Wanted: the washer under a drone motor's lower bearing. The rotor pulls its shaft upward with up to 100 N, and this washer passes that pull to the bearing's inner ring. It also carries the preload of the screw that clamps the whole rotor stack, about 3 kN.

Datum is the bearing's lower face.
- Inner ring: 10 mm bore, 13.8 mm outside. The outer ring starts at 14.4 mm and stands still.
- Shaft: 10 mm, ends 0.6 mm above the datum, tapped M4.
- Screw: M4 button head, 7.6 mm across and 2.2 mm high, from below.
- A fixed collar of 22.6 mm bore surrounds it and ends 7 mm below the datum. Motor leads are laid round it, so nothing that turns may stand out below it.

It runs at 6,000 rpm. 800 a year.

The screw's head is smaller than the bearing's bore, and the shaft ends short of the bearing's face. The washer therefore has to bridge a 10 mm hole under the full preload, and an ordinary thin washer would dish.

I make it 4 mm thick. The shear round the bore's edge is then 3,000 / (π x 10 x 4) = 24 MPa. Dishing is bending, and that governs. The head presses at a mean radius of about 3 mm and the inner ring bears at about 6 mm, so the moment across a diameter is 3,000 x (6 - 3) / π = 2,865 N mm. The section there is (13.5 - 4.3) x 4² / 6 = 24.5 mm³, which gives 117 MPa on average, about half the yield of annealed 303 (some 240 MPa). At the hole's edge it rises to nearly twice the average, still just under yield. With the screw's head below it, the stack ends 6.2 mm under the bearing and stays inside the collar.

The outside is 13.5 mm. That covers nearly the whole face of the inner ring and stays clear of the outer one. The hole is 4.3 mm for the M4 screw, close enough to keep the ring nearly central at 6,000 rpm.

It is turned from 14 mm bar in 303 stainless, which cuts cleanly and needs no plating. Turning also gives the two flat, parallel faces that a bearing wants.

The part in CadQuery (millimetres):

```python
"""Shaft washer. Thick, because it bridges the bearing's bore under the shaft screw's whole preload.

Drawn upside down: z = 0 is the face on the bearing, and +z points down to the screw's head.
"""

import cadquery as cq

SPACER_D, SHAFT_WASHER_BORE, SHAFT_WASHER_T = 13.5, 4.3, 4

result = (
    cq.Workplane("XY")
    .circle(SPACER_D / 2)
    .circle(SHAFT_WASHER_BORE / 2)
    .extrude(SHAFT_WASHER_T)
)
```
